An energy chain feeds the load handler as it runs across the cab's front, and its lower strand needs something to lie on. Chain and lines on the tray weigh about 6 kg.

Datum: x from the cab's middle, y forward from the frame's front face, z from the chain's underside; all in mm.

- Chain: y 3 to 96, 35 high. Its bend rolls between x 5 and 675.
- Its fixed end bracket: x −30 to 0, M6 threads underneath at x −15, y 25 and 75.
- Frame: M6 threads at x 10, 230, 450 and 670, z −24.
- An upright turning shaft sweeps past the whole length; its near side is at y 112.
- Below lies a greased rack with screw heads up to z −45.

The chain must never touch the shaft. Make 200 a year.

Six kilograms spread over 750 mm ask little of the section, so zinc-plated DC01, 1.9 mm thick, does it. The tray is laser-cut and bent twice, inside radius 2.5.

Its rear flange hangs down the frame's face and takes four screws through 6.6 mm holes. It ends at z −37, above the rack's screw heads. The floor carries the chain. A 30 mm lip along the front guards the shaft: it stands 3 mm from the chain and about 10 from the shaft, and it stiffens the free edge.

The tray runs from x −35 to 715. That covers the end bracket and goes 40 mm past the furthest point where the bend leaves the floor, so the strand is carried at both ends of the travel. Two more 6.6 mm holes fix the end bracket from below.

CAD program (CadQuery, mm):

```python
"""Loop tray.

x is the brief's. y = 0 is the front of the rear flange, 1.9 before the frame's face; z = 0 is the floor's underside, 1.9 under the chain's.
"""

import cadquery as cq

T2 = 1.9
T10 = 9.53
T13 = 12.7
CLEAR = {3: 3.4, 4: 4.5, 6: 6.6, 8: 9, 10: 11, 12: 13.5, 16: 17.5, 20: 22}  # ISO 273 medium
CAB_FRONT = 3000
FRAME_D = 50  # inside the frame's box
FRAME_FACE = CAB_FRONT + T13 + FRAME_D + T10
LOOP_W = 93
LOOP_END_L = 30
LOOP_Y = CAB_FRONT + 122
TRAY_X, LOOP_SCREWS = (-35, 715), [(0, -25), (0, 25)]
TRAY_SCREWS = [(x, -22) for x in range(10, 671, 220)]
BEND_R = 2.5  # inside radius

wide = LOOP_Y + LOOP_W / 2 + 3 - FRAME_FACE

# The section of the bent sheet, extruded along x
tray = (
    cq.Workplane("YZ", origin=(TRAY_X[0], 0, 0))
    .moveTo(0, -35)
    .lineTo(0, -BEND_R)
    .tangentArcPoint((BEND_R, 0), relative=False)
    .lineTo(wide - T2 - BEND_R, 0)
    .tangentArcPoint((wide, T2 + BEND_R), relative=False)
    .lineTo(wide, 30)
    .lineTo(wide - T2, 30)
    .lineTo(wide - T2, T2 + BEND_R)
    .tangentArcPoint((wide - T2 - BEND_R, T2), relative=False)
    .lineTo(BEND_R, T2)
    .tangentArcPoint((-T2, -BEND_R), relative=False)
    .lineTo(-T2, -35)
    .close()
    .extrude(TRAY_X[1] - TRAY_X[0])
)

# Screw holes in the rear flange
tray = tray.cut(
    cq.Workplane("XZ").pushPoints(TRAY_SCREWS).circle(CLEAR[6] / 2).extrude(T2)
)

# Screw holes for the loop's end in the floor
tray = tray.cut(
    cq.Workplane("XY", origin=(-LOOP_END_L / 2, LOOP_Y - FRAME_FACE - T2, 0))
    .pushPoints(LOOP_SCREWS)
    .circle(CLEAR[6] / 2)
    .extrude(T2)
)

result = tray
```
